At a trimmer's lower end a housing carries two bevel gears and the cutting guard. The gears' apex is the datum, z up the output shaft; the tube's axis rises 35° from the plane square to z.
- Output bearings: 28 mm, z −16 to −8, with a circlip below; 19 mm, z 21 to 27. The gear, 24.8 mm across, enters from below.
- Pinion bearings: 22 mm, from 25 to 37 along the tube's axis, then a circlip. The pinion, 19.8 mm across its teeth, enters from the tube's end.
- Tube: 25.4 mm, ending 44 from the apex, with a 5.2 mm hole on top at 52. It comes off for service and must not turn.
- A snag puts 5 N m on the drive shaft, which runs in the tube's axis, and 6.4 on the output shaft.
- Guard: 37 mm bore, M5 screws at (0, −33) and (±28, 8), face at z = −18.
- Grease can be topped up. Wet grass, stones; 60,000 a year.

Two bores meet at an angle, and the space round the gears is wider than its mouth, so no straight steel core could leave it. I gravity die cast the housing in A356 round a sand core and bore the seats afterwards.

The seats are 27.98, 21.99 and 18.99 mm, slightly tight on their bearings. A 20.2 mm throat lets the pinion's teeth pass on their way in.

The neck, with a wall of about 3.5 mm, is slit on both sides from 49 mm to its end. Its upper half becomes a tongue, which two M5 bolts pull down on the tube. A third M5 bolt enters the tube's hole. The gears turn opposite ways, so a snag's two torques add up about the tube's axis: 5 + 6.4 × sin 35° = 8.7 N m. If the clamp slipped, the bolt would carry 8.7 N m / 12.7 mm = 680 N.

The mouth is a 36 mm spigot, which stands in the guard's bore with 0.5 mm to spare all round. The flange round it has three tapped M5 holes, whose screws place the guard. A rib along the neck's top runs to the third bolt's boss. An M8 plug in the side is the grease hole.

The model, in FreeCAD:

```python
"""Gear housing."""

from math import radians, tan
import FreeCAD as App
import Part
from FreeCAD import Vector


def both(*spots):
    """Each spot and its mirror image."""
    return [(side * x, y) for x, y in spots for side in (1, -1)]


TUBE_D = 25.4
LOWER_TUBE = (44, 832.5)
CLAMP_BORE = TUBE_D + 0.1
MAIN_SEAT = 27.98
STOCK = 0.4
HEAD_ANGLE = 35
PINION_BEARING = 25
PINION_BORE = 21.99
TOP_BEARING = 21
TOP_SEAT = 18.99
LOW_BEARING = -16
PINION_THROAT = 20.2  # bored, so that the pinion's teeth pass
NECK_END, PINCH_BOLTS, PINCH_SEAT, LOCATOR_Y, LOCATOR_SEAT, PLUG_Z, PLUG_FACE = 82, both((19, 73)), 8.5, 52, 18.5, 6, -21
FLANGE, FLANGE_SCREWS, GEARBOX_MOUTH = (-18, -10), [(0, -33), *both((28, 8))], -20

X = Vector(1, 0, 0)
ON_XY = App.Placement()
ON_TUBE = App.Placement(Vector(), App.Rotation(X, HEAD_ANGLE))  # y along the tube
ON_NECK = App.Placement(Vector(), App.Rotation(X, HEAD_ANGLE - 90))  # z along the tube


def polygon(points):
    """The face within a closed outline."""
    return Part.Face(Part.makePolygon([*points, points[0]]))


def turned(outline, on=ON_XY):
    """An (r, z) outline revolved about the plane's normal."""
    solid = polygon([Vector(r, 0, z) for r, z in outline]).revolve(Vector(), Vector(0, 0, 1), 360)
    solid.Placement = on
    return solid


def hole(d, z0, z1, at=((0, 0),), on=ON_XY):
    """Round cutters, d across, from z0 up to z1."""
    cutters = Part.makeCompound([Part.makeCylinder(d / 2, z1 - z0, Vector(x, y, z0)) for x, y in at])
    cutters.Placement = on
    return cutters


def round_rect(x0, x1, y0, y1, z, r):
    """A rectangular wire with round corners at height z."""
    corners = [(x0 + r, y0 + r, 180), (x1 - r, y0 + r, 270), (x1 - r, y1 - r, 0), (x0 + r, y1 - r, 90)]
    arcs = [Part.makeCircle(r, Vector(x, y, z), Vector(0, 0, 1), a, a + 90) for x, y, a in corners]
    edges = []
    for arc, following in zip(arcs, arcs[1:] + arcs[:1]):
        edges += [arc, Part.makeLine(arc.Vertexes[-1].Point, following.Vertexes[0].Point)]
    return Part.Wire(edges)


def pad(x0, x1, y0, y1, z0, z1, on, r=0, draft=0):
    """A block, with round corners if r is given, that narrows from z0 to z1."""
    inset = abs(z1 - z0) * tan(radians(draft))
    if r:
        start = round_rect(x0, x1, y0, y1, z0, r)
        end = round_rect(x0 + inset, x1 - inset, y0 + inset, y1 - inset, z1, r - inset)
        solid = Part.makeLoft([start, end], True, True)
    else:
        front = polygon([Vector(x0, y0, z0), Vector(x1, y0, z0), Vector(x1 - inset, y0, z1), Vector(x0 + inset, y0, z1)])
        side = polygon([Vector(x0, y0, z0), Vector(x0, y1, z0), Vector(x0, y1 - inset, z1), Vector(x0, y0 + inset, z1)])
        solid = front.extrude(Vector(0, y1 - y0, 0)).common(side.extrude(Vector(x1 - x0, 0, 0)))
    solid.Placement = on
    return solid


# The sand core, which leaves 1 of stock in the seats
prints = 3
core = turned([(0, GEARBOX_MOUTH - prints), (12.9, GEARBOX_MOUTH - prints), (12.9, -6), (15.2, -3.5), (12.9, 20), (8.4, 20.5), (8.4, TOP_BEARING + 5.2), (0, TOP_BEARING + 5.2)]).fuse(
    turned([(0, NECK_END + prints), (TUBE_D / 2 - 1, NECK_END + prints), (TUBE_D / 2 - 1, LOWER_TUBE[0] + 1), (9.9, LOWER_TUBE[0] + 1), (9.9, PINION_BEARING - 1.5), (11, PINION_BEARING - 3), (10.2, 11), (0, 11)], ON_NECK)
)

# Casting
flange = (
    polygon([Vector(x, y, FLANGE[0] - 2) for x, y in (FLANGE_SCREWS[0], FLANGE_SCREWS[1], (0, 12), FLANGE_SCREWS[2])])
    .makeOffset2D(11)
    .extrude(Vector(0, 0, FLANGE[1] - FLANGE[0] + 2))
)
flange_outline = [(-41, FLANGE[0] - STOCK), (0, FLANGE[0] - 1.1), (41, FLANGE[0] - STOCK), (41, FLANGE[1] - 0.7), (0, FLANGE[1]), (-41, FLANGE[1] - 0.7)]
flange_faces = polygon([Vector(x, -50, z) for x, z in flange_outline]).extrude(Vector(0, 100, 0))
locator = ON_TUBE * App.Placement(Vector(0, LOCATOR_Y, 0), App.Rotation())

lugs = ON_TUBE * App.Placement(Vector(), App.Rotation(Vector(1, 1, 1), 120))  # x along the tube, z to the side
lug_pair = [pad(66, NECK_END - 1, -9.5, 9.5, 0, side * 25, lugs, 3, 1.5) for side in (1, -1)]
ribs = [pad(20, LOCATOR_Y, 13.5, LOCATOR_SEAT - 0.2, 0, side * 2, lugs, draft=3) for side in (1, -1)]  # ribs along the neck
slits = [pad(LOCATOR_Y - 3, NECK_END + 2, -1.4, 1.4, side * 26, side * 5, lugs, draft=1.5) for side in (1, -1)]  # clamp slits

plug_length = -10 - PLUG_FACE
plug_boss = Part.makeCone(16 / 2, 16 / 2 - plug_length * tan(radians(3)), plug_length, Vector(-10, 0, PLUG_Z), Vector(-1, 0, 0))
plug_hole = Part.makeCone(6.4 / 2, 6.4 / 2 - plug_length * tan(radians(2)), plug_length, Vector(PLUG_FACE, 0, PLUG_Z), X)

casting = (
    flange.common(flange_faces)
    .fuse(turned([(0, GEARBOX_MOUTH - 2), (18, GEARBOX_MOUTH - STOCK), (18, FLANGE[0]), (20, FLANGE[0]), (20, FLANGE[1]), (15.5, 29), (14, 30.6), (0, 32)]))
    .fuse(turned([(0, 12), (12, 12), (16, 22), (16.5, NECK_END - 0.5), (0, NECK_END + 1.5)], ON_NECK))
    .fuse(turned([(0, 12), (5.5, 12), (5.5, LOCATOR_SEAT + STOCK), (0, LOCATOR_SEAT + 0.8)], locator))
    .fuse(lug_pair[0])
    .fuse(lug_pair[1])
    .fuse(ribs[0])
    .fuse(ribs[1])
    .removeSplitter()
    .cut(slits[0])
    .cut(slits[1])
    .fuse(plug_boss)
    .cut(plug_hole)
    .cut(core)
    .removeSplitter()
)

housing = (
    casting
    .cut(turned([(0, GEARBOX_MOUTH), (18, GEARBOX_MOUTH), (18, FLANGE[0]), (46, FLANGE[0]), (46, -25), (0, -25)]))  # mouth and flange are milled flat
    .cut(hole(TOP_SEAT, TOP_BEARING - 2, TOP_BEARING + 6.3))  # seat of a 626 bearing, M7
    .cut(hole(MAIN_SEAT, GEARBOX_MOUTH, LOW_BEARING + 8))  # seat of a 6001 bearing
    .cut(hole(29.4, LOW_BEARING - 1.3, LOW_BEARING))  # DIN 472 groove
    .cut(hole(CLAMP_BORE, LOWER_TUBE[0], NECK_END + 2, on=ON_NECK))
    .cut(hole(PINION_THROAT, PINION_BEARING - 2.5, PINION_BEARING, on=ON_NECK))
    .cut(hole(PINION_BORE, PINION_BEARING, NECK_END, on=ON_NECK))  # seat of two 6900 bearings
    .cut(hole(23, PINION_BEARING + 12, PINION_BEARING + 13.1, on=ON_NECK))  # DIN 472 groove
    .cut(hole(5, *FLANGE, FLANGE_SCREWS))
    .cut(hole(10.5, PINCH_SEAT, 20, PINCH_BOLTS, ON_TUBE))
    .cut(hole(5.5, 0, PINCH_SEAT, PINCH_BOLTS, ON_TUBE))
    .cut(hole(5, -12, 0, PINCH_BOLTS, ON_TUBE))
    .cut(hole(12, LOCATOR_SEAT, 22, [(0, LOCATOR_Y)], ON_TUBE))
    .cut(hole(5, 0, LOCATOR_SEAT, [(0, LOCATOR_Y)], ON_TUBE))
    .cut(Part.makeCylinder(8 / 2, -5 - PLUG_FACE, Vector(PLUG_FACE, 0, PLUG_Z), X))
    .removeSplitter()
)

result = housing
Part.show(result)
```
